A 23.8-inch upright display on a restaurant robot needs a front frame, which holds its glass and closes the box behind it. With the middle of the glass's front as datum, x across, y up and z forward, the glass is 340.8 × 633.8 × 2 mm and the panel behind it 315 × 540 × 11 mm, 3.3 kg together; the box is 360 × 653 × 28 mm, and its rear half, whose inner face lies at z −25, takes screws at x ±168, y −225, −20 and +235. Two metal bars across the panel's back, at y ±195, reach to x ±169 with their front faces at z −13 and pull the display against the frame, and a camera behind the lower edge looks down past its middle. It lives at 5 to 35 °C, and 2,000 are made a year.

Plastic and glass grow differently, so the frame must hold the display without gripping it. The display stands on the frame near its foot, 587 mm below the glass's top edge. At 15 K either side of 20 °C, the difference there is about 587 × 8·10⁻⁵ × 15 = 0.7 mm. The recess leaves 1 mm all round, and the glass lies on a ledge 2.8 mm down, which leaves 0.8 mm for soft foam tape.

The tape should not carry 33 N for years. Two lands, 30 mm wide, at the bottom of the panel's opening take the weight. Four thin ribs behind the ledge meet the bars, which can slide on them while they draw the glass home.

It is moulded in ABS with 2.5 mm walls and forms the front half of the box, 14 mm deep. Six cored bosses run back to the rear half for thread-forming screws, so the face shows none. A notch 6.5 mm deep in the lower edge clears the camera's view.

The model, in build123d:

```python
"""Chest frame."""

import math
from itertools import accumulate
from build123d import *

def both(points):
    """The points and their mirror images across x = 0."""
    return [(side * p[0], *p[1:]) for p in points for side in (1, -1)]


WALL = 3
THIN_WALL = 2.5
RIB_TIP = 1.3
SEAM = 0.4
DRAFT = 1
SHUT_OFF = 3  # degrees, of a gap's sides where the mould's halves slide shut on each other
BOSS_D, PILOT_D = 6.6, 2.3  # for thread-forming screws ST2.9
BULGE_AT, BULGE_IN, BULGE_OUT = 57, 17, 24  # degrees round an oval, of an optional bulge; this frame has none
CHEST_W = 360
CHEST_H = 653
CHEST_T = 28
CHEST_END = 110
CHEST_N = 3.6
CHEST_BORDER = 9
GLASS_T = 2
CHEST_PANEL, CHEST_NOTCH = (315, 540, 11), (80, 6.5)
TAPE_T = 0.8
CHEST_LEDGE_T = 2
PANEL_BAR, PANEL_BAR_YS, PANEL_SCREW_X, PANEL_RIB_X, PANEL_LAND = (338, 20, 3), (-195, 195), 100, 164, 30  # these hold the chest's display
CHEST_SCREW_X, CHEST_SCREW_YS = 168, (-225, -20, 235)
Z = Vector(0, 0, 1)


def blend(rows, at):
    """The row whose first number is at, on curves through the rows that never overshoot them."""
    rates = [[(v - u) / (b[0] - a[0]) for u, v in zip(a, b)] for a, b in zip(rows, rows[1:])]
    slopes = [rates[0], *([2 * p * q / (p + q) if p * q > 0 else 0 for p, q in zip(a, b)] for a, b in zip(rates, rates[1:])), rates[-1]]
    k = max([0] + [i for i in range(len(rates)) if rows[i][0] <= at])
    h = rows[k + 1][0] - rows[k][0]
    t = (at - rows[k][0]) / h
    return [(1 + 2 * t) * (1 - t) ** 2 * a + t * (1 - t) ** 2 * h * p + t * t * (3 - 2 * t) * b + t * t * (t - 1) * h * q
            for a, b, p, q in zip(rows[k], rows[k + 1], slopes[k], slopes[k + 1])]


def even(rows, count):
    """So many rows at even steps along the curve through the given ones."""
    run = [0, *accumulate(math.dist(a[:4], b[:4]) for a, b in zip(rows, rows[1:]))]
    table = [(s, *row) for s, row in zip(run, rows)]
    return [blend(table, run[-1] * k / (count - 1))[1:] for k in range(count)]


def arch(w, h, n, lean=0, bulge=None):
    """Half a squarish oval from (w, 0) over (0, h) to (-w, 0); its sides lean in by lean degrees."""
    spans, slope, points = 24 if bulge is None else 64, math.tan(math.radians(lean)), []
    for k in range(spans + 1):
        c, s = math.cos(k * math.pi / spans), abs(math.sin(k * math.pi / spans))
        r = (abs(c) ** n + s ** n) ** (-1 / n)
        point = Vector((w - slope * abs(h) * r * s) * r * c, h * r * s)
        if bulge:
            off = math.degrees(math.atan2(abs(point.Y), abs(point.X))) - BULGE_AT
            point += point.normalized() * bulge * max(0, 1 - abs(off / (BULGE_IN if off > 0 else BULGE_OUT)) ** 2.5) ** 2
        points.append(point)
    for k in range(spans // 2, 4, -1) if bulge else ():  # no hollow beside the bulge, which would hold it in the mould
        x = max(points[k - 1].X, points[k].X + 1.6 * slope * abs(points[k].Y - points[k - 1].Y))
        points[k - 1].X, points[-k].X = x, -x
    ways = [Vector(-slope * abs(h), way * h) * (math.pi / spans) for way in (1, -1)]
    return Edge.make_spline(points, ways, parameters=list(range(spans + 1)), scale=False)


def oval(w, h, n, straight=0, at=(0, 0, 0)):
    """A squarish oval of half sizes w and h, with straight sides of that half length."""
    ends = [Pos(0, way * straight) * arch(w, way * (h - straight), n) for way in (1, -1)]
    sides = [Edge.make_line((x, -straight), (x, straight)) for x in (-w, w) if straight]
    return Pos(*at) * Wire(ends + sides)


def dome(w, h, n, profile, wall=0, straight=0, at=(0, 0, 0), way=1, count=9, spread=1):
    """A cap on an oval, through (depth, inset) pairs from its rim to its flat top; with wall, the room inside it."""
    rows, rings = even(profile, count), []
    for k, (depth, inset) in enumerate(rows):
        low, high = rows[max(k - 1, 0)], rows[min(k + 1, count - 1)]
        slope = math.pi / 2 if k == count - 1 else math.atan2(high[1] - low[1], high[0] - low[0])
        depth = -1 if wall and k == 0 else depth - wall * math.sin(slope)
        side = wall * math.cos(slope)
        rings.append(oval(w - inset * spread - side, h - inset - side, n, straight, (at[0], at[1], at[2] + way * depth)))
    return Solid.make_loft(rings)


def edge_round(depth, radius):
    """The profile of a drafted side that ends in a rounded edge."""
    lean = math.tan(math.radians(2 * DRAFT))
    bend = [(depth - radius + radius * math.sin(a), lean * (depth - radius + radius * math.sin(a)) + radius * (1 - math.cos(a))) for a in map(math.radians, range(0, 81, 16))]
    return [(0, 0), *(p for p in bend[:-1] if p[0] > 0), (depth, bend[-1][1])]


def slab(w, h, n, z0, z1, draft=DRAFT, straight=0, at=(0, 0)):
    """An oval block that narrows from z0 to z1 by the draft."""
    less = abs(z1 - z0) * math.tan(math.radians(draft))
    return Solid.make_loft([oval(w, h, n, straight, (*at, z0)), oval(w - less, h - less, n, straight, (*at, z1))], True)


def peg(at, way, d, length, draft=0):
    """A round rod from a point along a way, which widens by the draft."""
    plane, more = Plane(Vector(at), z_dir=way), length * math.tan(math.radians(draft))
    return Solid.make_cone(d / 2, d / 2 + more, length, plane) if draft else Solid.make_cylinder(d / 2, length, plane)


def boss(at, way, length=60):
    """A cored screw boss from its face to the wall that it stands on."""
    return peg(at, way, BOSS_D, length, DRAFT / 2).cut(peg(Vector(at) - way, way, PILOT_D, length + 2, -DRAFT / 2))


CHEST_OUTLINE = dict(w=CHEST_W / 2, h=CHEST_H / 2, n=CHEST_N, straight=CHEST_H / 2 - CHEST_END)
CHEST_SCREWS = both([(CHEST_SCREW_X, y) for y in CHEST_SCREW_YS])


def chest_half(way, wall=0):
    return dome(profile=edge_round(CHEST_T / 2, 7 if way > 0 else 9), wall=wall, at=(0, 0, -CHEST_T / 2), way=way, count=11, **CHEST_OUTLINE)


def chest_glass(grow, z0, z1):
    return slab(CHEST_W / 2 - CHEST_BORDER + grow, CHEST_H / 2 - CHEST_BORDER + grow, CHEST_N, z0, z1, 0, CHEST_H / 2 - CHEST_END)


def panel_rib(x, y):
    """A rib behind the frame's ledge, on which the end of a panel bar slides."""
    ends = [(-GLASS_T - TAPE_T - 1, 0.3), (-GLASS_T - CHEST_PANEL[2], 0)]
    return Solid.make_loft([Pos(x, y, z) * Wire.make_rect(RIB_TIP + more, PANEL_BAR[1] + more) for z, more in ends], True)


def chest_notch():
    """Where the chest's camera looks down."""
    with BuildPart() as gap:
        with BuildSketch(Plane.XY.offset(1)):
            with Locations((0, -CHEST_H / 2)):
                Trapezoid(CHEST_NOTCH[0] + 20, 2 * CHEST_NOTCH[1], 40)
        extrude(amount=-CHEST_T / 2 - 2, taper=SHUT_OFF)
    return gap.part


ledge_z = -GLASS_T - TAPE_T
with BuildPart() as room:
    add(chest_half(1, THIN_WALL))
    add(chest_glass(THIN_WALL, ledge_z - CHEST_LEDGE_T, 1), mode=Mode.SUBTRACT)
with BuildPart() as frame:
    add(chest_half(1))
    add(room.part, mode=Mode.SUBTRACT)
    add([boss((x, y, WALL - CHEST_T), Z, CHEST_T - WALL + ledge_z - 1) for x, y in CHEST_SCREWS])
    add([panel_rib(x, y) for x, y in both([(PANEL_RIB_X, y) for y in PANEL_BAR_YS])])
    add(chest_glass(SEAM, ledge_z, 1), mode=Mode.SUBTRACT)
    with BuildSketch():
        Rectangle(CHEST_PANEL[0] + 2, CHEST_PANEL[1] + 2)
        with Locations(*both([(PANEL_SCREW_X, -CHEST_PANEL[1] / 2 - 1)])):  # lands that bear the display's weight
            Rectangle(PANEL_LAND, 2, mode=Mode.SUBTRACT)
    extrude(amount=-8, mode=Mode.SUBTRACT)
    add(chest_notch(), mode=Mode.SUBTRACT)

result = frame.part
```
